At the top of a faucet's column the water turns 90 degrees into the spout. We want that corner to read as a ball. All distances are from its centre.

- Below: the column's end face, 16.5 mm across, at 13.7 mm. A plug 14.36 mm across and 4.2 mm long stands up from it, bored 10.5 mm.
- To one side: the spout's collar, 22.8 mm across, at 11.2 mm, with the same plug and bore.
- On top, and opposite the collar: two ornaments with 7.6 mm feet at 15.5 mm. Each has an M4 stud 6 mm long.

The pipe joints are permanent and must hold 25 bar with water at 80 °C. A 100 N pull down on the spout's mouth acts 158 mm from the column's axis. Plan for 20,000 a year.

A solid ball with drilled passages gives the corner and all four seats in one piece. It is turned from CW617N bar, then cross drilled and tapped.

A 16 mm radius suits every neighbour: flats cut at the given distances come out 16.5 mm across for the column, 22.9 mm for the collar and 7.9 mm for the ornaments.

The two pipe sockets are 14.5 mm across and 4.5 mm deep. That leaves 0.07 mm a side for silver braze and 0.3 mm beyond the plug's end. The 10.5 mm passages run 4.5 mm past the centre, so they open into each other over nearly their whole width. They must be finished with a flat-ended drill, as drawn: the point of a common 118° drill would go 3.2 mm further, to 7.7 mm from the centre, and break into the ornament holes.

The ornament holes must not leak, so they are blind. They are drilled 8.2 mm deep and tapped 7.1 mm for the 6 mm studs. Each stops 7.3 mm from the centre at full width. The drill's 118° point, which the program leaves out, goes 1 mm further, to 6.3 mm. The crossing passage reaches 5.25 mm, which leaves 1 mm of metal at the point. At 25 bar the water pushes on the 3.3 mm hole's end with 21 N, about 2 N/mm² of shear in that metal, so it holds.

The part in OpenSCAD (millimetres):

```openscad
// Ball.

$fn = 96;

M4 = [4, 0.7];
BALL_R = 16;
// its flats, from the centre
BALL_FOOT = 13.7;
BALL_SIDE = 11.2;
BALL_SEAT = 15.5;
WATERWAY = 10.5;
WATERWAY_END = 4.5;
SOCKET_D = 14.5;
SOCKET_L = 4.5;
STUD_TAP = 7.1;
STUD_DRILL = 8.2;

eps = 0.01;

// The hole for an inside thread.
function minor(size) =
    round(10 * (size[0] - size[1] * (size[1] > 1.5 ? 1.1 : 1))) / 10;

module bore(d, start, end) {
    translate([0, 0, start])
        cylinder(d = d, h = end - start);
}

module flats() {
    translate([-BALL_SIDE, -1.5 * BALL_R, -BALL_FOOT])
        cube([BALL_SIDE + BALL_SEAT, 3 * BALL_R, BALL_FOOT + BALL_SEAT]);
}

module bores(flat) {
    bore(SOCKET_D, -flat - eps, SOCKET_L - flat);
    bore(WATERWAY, -flat - eps, WATERWAY_END);
    // opposite: a blind hole for a finial
    bore(minor(M4), BALL_SEAT - STUD_DRILL, BALL_SEAT + eps);
    bore(M4[0], BALL_SEAT - STUD_TAP, BALL_SEAT + eps);
}

module ball() {
    difference() {
        intersection() {
            sphere(r = BALL_R);
            flats();
        }
        // in from the column, out to the collar
        bores(BALL_FOOT);
        rotate([0, 90, 0]) bores(BALL_SIDE);
    }
}

ball();
```
